Please draw the end piece for a pivot pin in the head of a lifting arm. It closes the pivot from outside and, through an M10 bolt in the pin's end, pushes a loose collar against the bearing's inner ring.

Datum is the outer face of the side plate. The plate has a 32 mm hole. The collar in it is 32 outside and 25 inside, and stands 0.1 proud. The pin is 25 across and ends 0.25 below the plate's face. The bolt is M10 x 25 with a head 16 across flats, and the pin is tapped 23 deep. The plate's nearest edge is 50 from the axis.

It is in plain view, indoors. Each machine has four, so 240 a year.

The bolt's force has to reach the collar and nothing else. A plain flat disc does that: the collar stands 0.1 proud of the plate and 0.35 proud of the pin, so the disc touches neither when it is tightened.

It is 44 across, which covers the 32 hole by 6 all round, so the collar cannot work its way out. It is 5 thick. From the bolt head's flats to the collar's bore it bridges only 4.5, and the M10 x 25 bolt still enters the pin by more than 19 without bottoming. The 10.5 bore keeps the disc close to central on the bolt.

S235 bright bar is drilled and parted off in a lathe, so each piece takes one chucking. All outer edges have a 1 mm chamfer, since hands and eyes meet them. Zinc plating protects it.

CAD program (OpenSCAD, mm):

```openscad
// Head pin washer. z = 0 is its inner face, which lies on the collar, 0.1 outside the side plate's outer face; z points outward.

$fn = 96;

PIN_WASHER_T = 5;
outside = 44;  // diameter
inside = 10.5;  // diameter
edge = 1;  // chamfer at each corner

// Half of the washer's section.
module half_section() {
    polygon([
        [inside / 2 + edge, 0],
        [outside / 2 - edge, 0],
        [outside / 2, edge],
        [outside / 2, PIN_WASHER_T - edge],
        [outside / 2 - edge, PIN_WASHER_T],
        [inside / 2 + edge, PIN_WASHER_T],
        [inside / 2, PIN_WASHER_T - edge],
        [inside / 2, edge]
    ]);
}

rotate_extrude() half_section();
```
